Under the base of a tabletop robot, this piece carries the pan bearing and passes its load to four studs. Ten a year are needed.

The datum is the bearing's axis, with x and angles from the dial's arrow. The piece lies against the underside of a plastic disc, 5 mm above the table.

- Load: 35 N of weight and a tipping moment of 2.2 N m.
- Studs with M3 threads: on a 138 mm circle at 18, 100, 190 and 280°.
- Bearing housing with M2.5 threads: on a 76.5 mm circle at 8, 45, 90, 135, 180, 225, 270 and 315°.
- The bearing's outer ring, 63.5 mm outside, must be kept from dropping out. Parts up to 55.3 mm across turn inside it.
- Below lies a spring strip, 0.8 mm thick, with screw heads of 1.4 mm. Its two flexing links, 1.2 mm wide, run at y = ±27 from x = -3 to 22 and need free space above.
- At 59° a flat lead of five 1.2 mm wires passes from under the disc into a slot in it, which runs from 54 to 81 mm off the axis. The plate must clamp the lead against a rubber pad in the slot, 65 to 73 mm off the axis, and leave the slot's outer end open.

Only 5 mm lies between disc and table, and the strip with its screw heads takes 2.2 mm of it. The plate must be thin yet stiff, so it is 2 mm steel, which leaves 0.8 mm under the heads. It is laser cut, deburred and zinc plated.

At 150 mm across, it reaches 6 mm beyond the stud circle. It covers the rubber pad and leaves the outer 6 mm of the disc's slot open for the lead. There the rim's upper edge must be rounded by hand to about 0.5 mm before plating, so that it can't cut into the wires. The centre hole is 60.5 mm: it covers 1.5 mm of the outer ring, except at the ends of two slots, and clears the turning parts by more than 2 mm.

These slots, 44 x 4 mm, widen the hole above the spring links, so that these can move up without touching. Their inner corners are rounded. The stud holes are 3.7 mm and the housing's 2.8 mm. One hole in each pattern stands 8° off the even spacing, so the plate fits in one position only.

CAD program (FreeCAD, mm):

```python
"""Base plate. It takes the pan bearing's load out to the four studs."""

from math import acos, asin, cos, degrees, radians, sin, sqrt

import FreeCAD as App
import Part
from FreeCAD import Vector

PLAY = 0.15  # added all round to the stud holes
M25_CLEAR = 2.8
M3_CLEAR = 3.4
KEY_TURN = 8  # the first hole of each pattern in the pan joint stands so many degrees on, so that its pieces fit one way only
STUD_CIRCLE = 138
STUDS = 4
STUD_ANGLE = 10
PLATE_D, PLATE_SHEET = 150, 2  # steel plate under the base
OUTER_LIP_D = 60.5
HOUSING_CIRCLE = 76.5
HOUSING_SCREWS = 8
LEAF_YOKE = 8
BASE_LINK_Y = HOUSING_CIRCLE / 2 * sin(radians(45))


def keyed(circle, count, start=0):
    """Places evenly round a circle, but for the first."""
    angles = [radians(start + 360 * k / count + KEY_TURN * (k == 0)) for k in range(count)]
    return [Vector(circle / 2 * cos(a), circle / 2 * sin(a), 0) for a in angles]


STUD_PLACES = keyed(STUD_CIRCLE, STUDS, STUD_ANGLE)
HOUSING_PLACES = keyed(HOUSING_CIRCLE, HOUSING_SCREWS)

ORIGIN, X, Y, Z = Vector(0, 0, 0), Vector(1, 0, 0), Vector(0, 1, 0), Vector(0, 0, 1)

# room over the spring strip's two links
room_x = (2 * BASE_LINK_Y - LEAF_YOKE - 2) / 2
room_low, room_high = BASE_LINK_Y - 2, BASE_LINK_Y + 2
corner = 1.5

# roundings where the room meets the round opening
lip_r = OUTER_LIP_D / 2
rounding = 1
low_y, high_y = room_low - rounding, room_high + rounding
low_x = sqrt((lip_r + rounding) ** 2 - low_y ** 2)
high_x = sqrt((lip_r + rounding) ** 2 - high_y ** 2)
low_angle = degrees(asin(low_y / (lip_r + rounding)))
high_angle = degrees(acos(high_x / (lip_r + rounding)))

# one end of the room, from the round opening out and back
room_end = [
    Part.makeCircle(rounding, Vector(low_x, low_y, 0), Z, 90, 180 + low_angle),
    Part.makeLine(Vector(low_x, room_low, 0), Vector(room_x - corner, room_low, 0)),
    Part.makeCircle(corner, Vector(room_x - corner, room_low + corner, 0), Z, 270, 360),
    Part.makeLine(Vector(room_x, room_low + corner, 0), Vector(room_x, room_high - corner, 0)),
    Part.makeCircle(corner, Vector(room_x - corner, room_high - corner, 0), Z, 0, 90),
    Part.makeLine(Vector(room_x - corner, room_high, 0), Vector(high_x, room_high, 0)),
    Part.makeCircle(rounding, Vector(high_x, high_y, 0), Z, 180 + high_angle, 270),
]
edges = room_end + [e.mirror(ORIGIN, X) for e in room_end]
edges += [e.mirror(ORIGIN, Y) for e in edges]
edges += [
    Part.makeCircle(lip_r, ORIGIN, Z, -low_angle, low_angle),
    Part.makeCircle(lip_r, ORIGIN, Z, high_angle, 180 - high_angle),
    Part.makeCircle(lip_r, ORIGIN, Z, 180 - low_angle, 180 + low_angle),
    Part.makeCircle(lip_r, ORIGIN, Z, 180 + high_angle, 360 - high_angle),
]
opening = Part.Face(Part.Wire(Part.sortEdges(edges)[0])).extrude(Vector(0, 0, PLATE_SHEET))

holes = [Part.makeCylinder(M3_CLEAR / 2 + PLAY, PLATE_SHEET, p) for p in STUD_PLACES]
holes += [Part.makeCylinder(M25_CLEAR / 2, PLATE_SHEET, p) for p in HOUSING_PLACES]

plate = Part.makeCylinder(PLATE_D / 2, PLATE_SHEET).cut([opening] + holes)

result = plate
Part.show(result)
```
